- Removable panel in the back of a mobile robot. The main battery slides out behind it. 1,000 a year.
- Datum: centre line (minus to the right, seen from behind), floor, and drive axle (depths to the rear), in mm.
- Opening in the curved shell: 206.8 wide, from a bumper at 71 high up to 155.4. The shell's skin is 261 deep at the centre and 246 at the opening's sides.
- Threaded M4 lugs: ±90, 113 high, face at 238 deep.
- Two charging bars, 84 x 12, lie flat at 258.5 deep, 86 and 106 high. Each has fixings at ±34 in 6 mm metal sleeves. 29.4 V, 5 A.
- Snap-in switch, 19 x 12.7, at the centre, 136 high.
- Control knob with a 22 mm body, flats 20 apart, at −32 and 134 high.
- Nothing may stand past 267.5 deep, and guests see the panel.

Live contacts sit on this panel, so it is flame-retardant ABS. It is injection moulded, drawn straight backward, which forms every opening without slides.

The bars need a flat face, but the shell is curved. So the middle is flat to ±48 mm at 258.5 deep, and beyond that two wings fall back at 15 degrees. At the sides they end at 245.4, within a millimetre of the shell's skin at mid-height.

The wall is 2.5 mm, and the rim widens slightly toward its open inner side. Two screw wells run down to the lugs, so the heads lie sunk below the wings and two screws release the panel.

The bars' holes are 6.3 mm, to let metal sleeves through: the terminals then clamp on metal, not on plastic that creeps. The knob's hole has flats 20.3 apart, which keep its body from turning.

CAD program (CadQuery, mm):

```python
"""Contact panel."""

import math
import cadquery as cq


def pair(x, y):
    return [(x, y), (-x, y)]


LENGTH = 535
HEIGHT = 850
WELL_D, WELL_WALL = 10, 2.5  # screw wells of the mouldings
CLEAR = {2.5: 2.9, 3: 3.4, 4: 4.5, 5: 5.5, 6: 6.6}
TAIL_Y, TAIL_SEAT, TAIL_X, TAIL_FLAT, TAIL_Z, TAIL_SCREWS = 258.5, 238, 103, 54, (71.5, 155), pair(90, 113)  # the contact panel is the battery's hatch
CONTACT_ZS = (86, 106)
CONTACT_SCREWS = pair(34, 0)
SWITCH_Z = 136
RELEASE_AT = (-32, 134)
RELEASE_FLAT = 10
CONTACT_STUDS, SLEEVE_D = [(x, z) for z in CONTACT_ZS for x, _ in CONTACT_SCREWS], 6


def slope(degrees):
    return math.tan(math.radians(degrees))


def cone(spot, d, start, end, draft):
    """Has the diameter d at start, and widens by the draft toward end."""
    x, z = spot
    height = end - start
    return cq.Solid.makeCone(
        d / 2, d / 2 + height * slope(draft), height, cq.Vector(x, start, z), cq.Vector(0, 1, 0)
    )


def tail_body(depth=0):
    """Flat under the contacts, with wings that fall back as the shell does."""
    face, wing = TAIL_Y - depth, TAIL_X + 10
    near, far = (
        cq.Sketch()
        .rect(2 * (TAIL_X - inset), TAIL_Z[1] - TAIL_Z[0] - 2 * inset)
        .vertices()
        .fillet(6 - inset)
        for inset in (depth, depth + 0.3)
    )
    block = (
        cq.Workplane("XZ", origin=(0, TAIL_SEAT, sum(TAIL_Z) / 2))
        .placeSketch(near, far.moved(cq.Location(cq.Vector(0, 0, TAIL_SEAT - TAIL_Y - 1))))
        .loft(ruled=True)
    )
    shoulder = face - (wing - TAIL_FLAT) * slope(15)
    top = (
        cq.Workplane("XY")
        .polyline([
            (wing, 0), (wing, shoulder), (TAIL_FLAT, face),
            (-TAIL_FLAT, face), (-wing, shoulder), (-wing, 0),
        ])
        .close()
        .extrude(HEIGHT)
        .edges("|Z")
        .edges(">Y")
        .fillet(40)
    )
    return block.intersect(top)


panel = tail_body().cut(tail_body(WELL_WALL))
for spot in TAIL_SCREWS:
    boss = cone(spot, WELL_D + 2 * WELL_WALL, TAIL_SEAT, TAIL_Y, 1)
    panel = panel.union(tail_body(1).intersect(cq.Workplane(obj=boss)))
for spot in TAIL_SCREWS:
    well = cone(spot, WELL_D, TAIL_SEAT + WELL_WALL, TAIL_Y + 8, 1)
    panel = panel.cut(cq.Workplane(obj=well))

release = (
    cq.Sketch()
    .circle(22.3 / 2)
    .rect(30, 2 * RELEASE_FLAT + 0.3, mode="i")
)

result = (
    panel.copyWorkplane(cq.Workplane("XZ"))
    .pushPoints(TAIL_SCREWS)
    .circle(CLEAR[4] / 2)
    .cutBlind(-LENGTH)
    .pushPoints(CONTACT_STUDS)
    .circle((SLEEVE_D + 0.3) / 2)
    .cutBlind(-LENGTH)
    .pushPoints([(0, SWITCH_Z)])
    .rect(19.2, 12.9)
    .cutBlind(-LENGTH)
    .pushPoints([RELEASE_AT])
    .placeSketch(release)
    .cutBlind(-LENGTH)
)
```
